A bicycle's rear brake is a U-shaped stirrup whose two legs slide along the frame. Design the guide for one leg; its twin faces it on the other side of the wheel, so we need 60,000 a year.

Measure from the leg's axis, and along it from the rear axle. The leg is 8 mm round, 32 mm from the bicycle's middle plane, and straight up to 365 mm. The chain stay, a 20 mm steel tube, runs parallel in side view, with its axis 19 mm above the leg's and 36 to 38 mm from the middle plane. The guide is fixed to it. A return spring, 9 mm inside and 11 mm outside, presses on the guide's near end at 326 mm.

Braking drags the leg up or down with 125 N, 16 mm before that end. The leg moves 2.5 mm at each stop, more as pads wear. Expect road water and grit.

A slotted block does this job without a bored hole. I saw it from bright S355 flat bar, 18 x 10 mm, because it must weld to the stay. Half its width plus the stay's radius is 9 + 10 = 19 mm, so its flat side touches the stay with no packing.

The slot is 8.6 mm wide, which leaves 0.3 mm on each side of the leg for enamel and grit. It opens toward the wheel. Its 2.2 mm floor lies on the outside, and with the twin facing it the stirrup can't leave either slot.

The drag acts up and down, so the 4.7 mm cheeks take it. Over a length of 24 mm the near end carries 125 + 125 × 16 / 24 = 208 N, which is light. The block ends at 350 mm, 15 mm before the leg's bend. Its sawn end is the spring's seat.

The part in CadQuery (millimetres):

```python
"""Stirrup guide.

The origin is on the leg's axis at the guide's near end, 326 mm from the rear axle.
Z runs along the leg, away from the axle, and Y points away from the wheel.
SLEEVE_W and BLADE_Y are sizes of the front fork: the guide's back lies 38.5 mm from
the middle plane, as on the front brake.
"""

import cadquery as cq

SLEEVE_W = 26
BLADE_Y = 51.5
STIRRUP_Y = 32
GUIDE_BAR = (18, 10)
GUIDE_W = 8.6
GUIDE_L = 24
GUIDE_BACK = BLADE_Y - SLEEVE_W / 2 - STIRRUP_Y
bar = GUIDE_BAR

part = (
    cq.Workplane("XY")
    .center(0, GUIDE_BACK - bar[1] / 2)
    .rect(*bar)
    .extrude(GUIDE_L)
)
slot = (
    cq.Workplane("XY")
    .center(0, GUIDE_W / 2 - bar[1] / 2)
    .rect(GUIDE_W, bar[1])
    .extrude(GUIDE_L)
)

result = part.cut(slot)
```
